Design the piece that hangs a card holder under a badge reel and lets the user take the holder off by hand.

- Top: a wire bow, 1.2 mm thick and 7.8 mm wide inside, passes through a bought eyelet with a 4 mm bore and a 7.5 mm rim. The eyelet's tube needs a 4.4 mm hole. A bob ends 5.7 mm above the bow's wire and must stay clear.
- Bottom: a slot 18 x 3 mm in a tab 1.6 mm thick. The holder must swing freely.
- Closure: a bought press stud with a 9.5 mm cap, set in 3 mm holes. Shut, it keeps the two layers it joins 2.9 mm apart. Its lower half is 8.5 mm across, adds 2 mm to the thickness of the layer it is set in, and must pass the slot with that layer.
- Snatch load: 20 N downward.
- Length below the eyelet's centre: 40 mm at most.
- It should look unobtrusive. 50,000 a year.

A flexible band that loops through the slot and snaps to itself meets all of this. I use clear soft PVC, 0.8 mm thick and 13 mm wide, cut flat on a steel-rule die and folded by hand.

The front leg runs 32 mm from the eyelet's centre to the fold, and a 25 mm flap comes back up behind it. The stud sits 17.2 mm below the eyelet, so the hanging load shears it while a finger can peel it open. The flap runs 10 mm past the stud's centre to give that finger a hold.

The fold's radius follows from the 2.9 mm between the legs and leaves the tab loose in the loop. The band passes the 18 mm slot with 5 mm to spare. With the stud's lower half it is 0.8 + 2 = 2.8 mm thick, which leaves 0.2 mm in the slot's 3 mm, so the band can't be much thicker.

Above the eyelet's centre the strap continues for 4.7 mm, so the hole does not tear out and the bob stays clear. Beside that hole, 20 N gives 20 / (8.6 x 0.8) = 2.9 MPa. The corners have 1.5 mm radii.

The part in CadQuery (millimetres):

```python
"""Strap. x runs down the front leg from the eyelet, y backward from its face, z across."""

import cadquery as cq

STRAP_W, STRAP_CORNER, STRAP_TOP, SNAP_AT, FOLD_AT, FLAP_L = 13, 1.5, 4.7, 17.2, 32, 25
STRAP_T, EYELET_PUNCH, SNAP_PUNCH = 0.8, 4.4, 3
SOCKET_H = 2.6
STUD_T = 0.3
LEG_GAP = SOCKET_H + STUD_T
FOLD_R = (LEG_GAP + STRAP_T) / 2

strap = (
    cq.Workplane("XY")
    .moveTo(-STRAP_TOP, 0)
    .lineTo(FOLD_AT, 0)
    .threePointArc(
        (FOLD_AT + FOLD_R + STRAP_T / 2, FOLD_R + STRAP_T / 2),
        (FOLD_AT, LEG_GAP + 2 * STRAP_T),
    )
    .hLine(-FLAP_L)
    .vLine(-STRAP_T)
    .hLine(FLAP_L)
    .threePointArc(
        (FOLD_AT + FOLD_R - STRAP_T / 2, FOLD_R + STRAP_T / 2),
        (FOLD_AT, STRAP_T),
    )
    .lineTo(-STRAP_TOP, STRAP_T)
    .close()
    .extrude(STRAP_W / 2, both=True)
    .edges("|Y")
    .fillet(STRAP_CORNER)
)

punches = (
    cq.Workplane("XZ")
    .circle(EYELET_PUNCH / 2)
    .moveTo(SNAP_AT, 0)
    .circle(SNAP_PUNCH / 2)
    .extrude(-3 * FOLD_R)
)

result = strap.cut(punches)
```
